- Ends the travel of a telescopic handle inside a truck's post, and anchors the plastic guide collar on the post's top. Heights are below that top end.
- It fits behind the handle tube, which is 22 mm thick. The post's rear wall is 22.5 mm behind the tube's axis, and the post is 25 wide inside.
- The shoe on the tube's foot must halt at 98.
- The collar's rear pad ends 12.4 mm behind the tube's axis. Its cheeks hang about 20.4 apart, and a 4 mm pin crosses them at 9, 17.5 behind the tube's axis.
- The rear wall has countersunk holes for M4 screws at 35 and 87.
- Loads: 1.8 kN rearward from the collar, and 150 N upward when the truck is lifted by the handle with its lock drawn.
- 2,000 a year.

One piece of 20 x 10 mm flat bar does all three jobs. Its 10 mm thickness fills the space between collar pad and rear wall to within 0.1 mm, so the collar's 1.8 kN passes straight through to the post. It still clears the sliding tube by 1.5 mm. The 20 mm width drops between the cheeks.

Sawn to 96 mm, its foot stops the shoe at 98 and its top stays 2 mm below the post's end, so the collar can seat there.

Two M4 threads take the screws from outside, and the 10 mm depth gives them a full hold. A 4 mm cross hole, 7 mm from the top, takes the collar's pin, so the collar and stop go in together and the same two screws keep both.

In 6061 the stresses are small. The bar needs only sawing, drilling and tapping.

The part in build123d (millimetres):

```python
"""Slide stop. z runs up from its foot, which lies 98 below the post's top, and y rearward from the middle of its thickness.
UP_Z1 (the post's top), STOP_Z0 (the stop's foot) and STOP_SCREWS are heights above the floor."""

import math
from build123d import *

PITCH = {2.5: 0.45, 3: 0.5, 4: 0.7, 5: 0.8, 6: 1, 8: 1.25, 10: 1.5, 12: 1.75}
UP_Z1 = 936
COLLAR_PIN = 9
STOP_W, STOP_T, STOP_Z0, STOP_L, STOP_SCREWS = 20, 10, 838, 96, (849, 901)
PIN_D = 4
X = Vector(1, 0, 0)
Y = Vector(0, 1, 0)
UP = (Align.CENTER, Align.CENTER, Align.MIN)


def outline(corners, plane=Plane.XY):
    """A face from corners (x, y) or (x, y, radius)."""
    points, ends = [Vector(c[0], c[1]) for c in corners], []
    for k, corner in enumerate(corners):
        p, radius = points[k], corner[2] if len(corner) > 2 else 0
        a, b = (points[k - 1] - p).normalized(), (points[(k + 1) % len(points)] - p).normalized()
        half = math.radians(a.get_angle(b)) / 2
        back = radius / math.tan(half)
        ends.append((p + a * back, p + (a + b).normalized() * (radius / math.sin(half) - radius) if radius else None, p + b * back))
    edges = []
    for k, (start, middle, end) in enumerate(ends):
        if (start - ends[k - 1][2]).length > 1e-6:
            edges.append(Edge.make_line(ends[k - 1][2], start))
        if middle:
            edges.append(Edge.make_three_point_arc(start, middle, end))
    face = Face(Wire(edges))
    return plane * (face if face.normal_at().Z > 0 else -face)


def hole(at, along, d, depth, thread=0, **more):
    """A hole from at, along a direction. thread: its tapped depth; more: sink (countersink), flat, ream, pitch."""
    return dict(at=tuple(Vector(at)), along=tuple(Vector(along)), d=d, depth=depth, thread=thread, **more)


def drill(holes):
    """Cuts holes as the drill, tap and countersink leave them."""
    for h in holes:
        r, plane = h["d"] / 2, Plane(h["at"], z_dir=h["along"])
        core = r - h.get("pitch", PITCH.get(h["d"], 0)) / 2 if h["thread"] else r
        profile = [(0, 0), (h["sink"] / 2, 0), (r, h["sink"] / 2 - r)] if "sink" in h else [(0, 0), (r, 0)]
        if 0 < h["thread"] < h["depth"]:
            profile += [(r, h["thread"]), (core, h["thread"]), (core, h["depth"])]
        else:
            profile += [(r, h["depth"])]
        profile += [(0, h["depth"] + (0 if h.get("flat") else core * 0.6))]
        revolve(plane * outline(profile, Plane.XZ), Axis(h["at"], h["along"]), mode=Mode.SUBTRACT)


STOP_HOLES = [hole((0, STOP_T / 2, z - STOP_Z0), -Y, 4, STOP_T + 3, thread=STOP_T + 3) for z in STOP_SCREWS]
STOP_HOLES += [hole((STOP_W / 2, 0, UP_Z1 - COLLAR_PIN - STOP_Z0), -X, PIN_D, STOP_W + 1)]

with BuildPart() as stop:
    Box(STOP_W, STOP_T, STOP_L, align=UP)
    drill(STOP_HOLES)

result = stop.part
```
